The hub joins a thrown robot's foam-filled tyre to its fixed axle and turns on it. Stations in mm, outward from the axle's flange.

- Axle: 45 across up to 5.2; then 44.6 at 6.2, narrowing by 0.55 degrees a side to an end wall at 26.7; then a nose of 15.
- Thrust ring, 21 across, at 30.2, with a circlip outside it that must be spread in place.
- Lip seal 45 x 52 x 4, from 2.8 to 6.8.
- Drive plate 26.4 x 5 x 2, from 34.1 to 36.1; it must slide lengthwise.
- Foam tyre core, pushed on from outside and bonded; keep within radius 30 to leave its stroke.
- Foam end buffer, bore 28.4, outside 52, standing at 29.95.
- Peaks of 2 ms: 6.6 kN radial, about 20 kN on one shoulder, 15 kN inward, 2 kN outward through the core.
- Grit, water, grease. 600 a year.

A greased nylon sleeve needs no separate bearing and spreads the landing widely. Over some 19 mm of barrel, 20 kN is about 24 MPa on average. On end, 15 kN through the web onto the end wall is about 12.5 MPa.

PA6 is injection moulded. The bore's draft follows the axle's taper, so the play stays 0.2 mm all along. The sleeve's wall is 1.8 mm. The web is 3 mm, which leaves 0.25 mm of play to the end wall and as much to the thrust ring.

Outside, two slides form the neck, four ribs that centre and drive the core, and a barb 52 mm across that helps the bond to hold it. A boss with a 22.8 mm bore leaves room to spread the circlip; its slots of 5.3 mm guide the drive plate.

Nylon swells in moist air. The seal's seat is therefore moulded at 51.5, and the hub is conditioned before the seal goes in. The 2 kN outward drag brings the web to yield, so it must be drop-tested.

CAD program (CadQuery, mm):

```python
"""Hub. z runs outward from the tyre's inner face, which lies 6 mm inward of the brief's datum, the outer face of the axle's flange.
The stations below count from the robot's middle, and that datum is at 71."""

import math
import cadquery as cq

LEAD_IN = 0.3
COLLAR_END = 69
CASE_FLANGE = 2
CASE_R = 22.35
CASE_END = 97.7
NOSE_R = 7.5
DOG_Y = 105.1
DOG_WIDE = 5
DOG_FIT = 0.15
TYRE_IN = 65
HUB_WALL, HUB_WEB, HUB_DRAFT = 1.8, 3, 0.55
HUB_PLAY, HUB_END_PLAY, NOSE_PLAY, DOG_CLEAR = 0.2, 0.25, 0.5, 1.2  # the hub meets barrel, end wall or thrust ring before nose or dog
HUB_WEB_Y = CASE_END + HUB_END_PLAY
BUFFER_FOOT = HUB_WEB_Y + HUB_WEB
HUB_BOSS_BORE_R, HUB_BOSS_R, HUB_BOSS_END = 11.4, 13.6, 107.5  # it leaves room to spread the circlip
BARB_R, BARB_LAND, BARB_LEAD, HUB_KEYS, HUB_KEY_WIDE = 26, 1.4, 1, 4, 1.4  # the core is pushed over a barb and onto ribs, which centre it
WIPER_Y = 73.8
WIPER_D = 52
WIPER_THICK = 4
SEAT_UNDERSIZE = 0.5  # of its seat as moulded: the nylon swells in air, and is conditioned before the wiper is pressed in


def half_section(points, rounds=None, start=0):
    """A turned piece's half section, from (radius, station) points; rounds: {point: radius}."""
    corners = [(r, z - start) for r, z in points]
    section = cq.Sketch().polygon(corners + corners[:1])
    for (r, z), radius in (rounds or {}).items():
        section = section.reset().vertices(cq.selectors.NearestToPointSelector((r, z - start, 0))).fillet(radius)
    return section.reset()


def drafted(radius, start, station, angle=HUB_DRAFT):
    """The radius of a drafted wall at a station, narrowing outboard."""
    return radius - (station - start) * math.tan(math.radians(angle))


def barrel(station, more=0):
    """A point on the gear case's barrel, or so much outside it."""
    return drafted(CASE_R, COLLAR_END + CASE_FLANGE, station) + more, station


WIPER_R, WIPER_SEAT_R, WIPER_FLOOR = WIPER_D / 2, (WIPER_D - SEAT_UNDERSIZE) / 2, WIPER_Y + WIPER_THICK
HUB_NECK = [(WIPER_R + HUB_WALL, WIPER_Y), (WIPER_R + HUB_WALL - 0.1, WIPER_FLOOR + HUB_WALL), barrel(WIPER_FLOOR + HUB_WALL, HUB_PLAY + HUB_WALL), barrel(HUB_WEB_Y - 0.1, HUB_PLAY + HUB_WALL)]
HUB_BARB = [(BARB_R, HUB_WEB_Y), (BARB_R, HUB_WEB_Y + BARB_LAND), (BARB_R - BARB_LEAD, BUFFER_FOOT)]
HUB_BOSS = [(HUB_BOSS_R + 0.07, BUFFER_FOOT), (HUB_BOSS_R, HUB_BOSS_END), (HUB_BOSS_BORE_R + 0.07, HUB_BOSS_END), (HUB_BOSS_BORE_R, BUFFER_FOOT)]
HUB_INSIDE = [(NOSE_R + NOSE_PLAY, BUFFER_FOOT), (NOSE_R + NOSE_PLAY + 0.05, HUB_WEB_Y), barrel(HUB_WEB_Y, HUB_PLAY), barrel(WIPER_FLOOR, HUB_PLAY),
              (WIPER_SEAT_R, WIPER_FLOOR), (WIPER_SEAT_R + 0.04, WIPER_Y + 0.5), (WIPER_R + LEAD_IN, WIPER_Y)]
HUB_ROUNDS = {HUB_NECK[1]: 1.5, HUB_NECK[2]: 1}
HUB_INNER_ROUNDS = {HUB_INSIDE[1]: 0.5, HUB_INSIDE[2]: 0.6, HUB_INSIDE[3]: 0.5}


def hub_keys():
    """The ribs that drive the core."""
    keys = (
        cq.Sketch()
        .parray(BARB_R - HUB_WALL * 0.75, 0, 360, HUB_KEYS)
        .rect(1.5 * HUB_WALL, HUB_KEY_WIDE)
        .reset()
        .vertices()
        .fillet(0.3)
        .reset()
    )
    return (
        cq.Workplane("XY")
        .workplane(offset=WIPER_FLOOR + HUB_WALL - TYRE_IN)
        .placeSketch(keys)
        .extrude(HUB_WEB_Y - WIPER_FLOOR - HUB_WALL)
    )


section = half_section(HUB_NECK + HUB_BARB + HUB_BOSS + HUB_INSIDE, {**HUB_ROUNDS, HUB_BOSS[0]: 0.5, HUB_BOSS[3]: 0.5, **HUB_INNER_ROUNDS}, TYRE_IN)

# slots of the dog
dog_slots = (
    cq.Workplane("XY")
    .workplane(offset=DOG_Y - DOG_CLEAR - TYRE_IN)
    .rect(2 * BARB_R, DOG_WIDE + 2 * DOG_FIT)
    .extrude(HUB_BOSS_END - DOG_Y + DOG_CLEAR, taper=-1)
)

hub = (
    cq.Workplane("XZ")
    .placeSketch(section)
    .revolve(360, (0, 0, 0), (0, 1, 0))
    .union(hub_keys())
    .cut(dog_slots)
)

result = hub
```
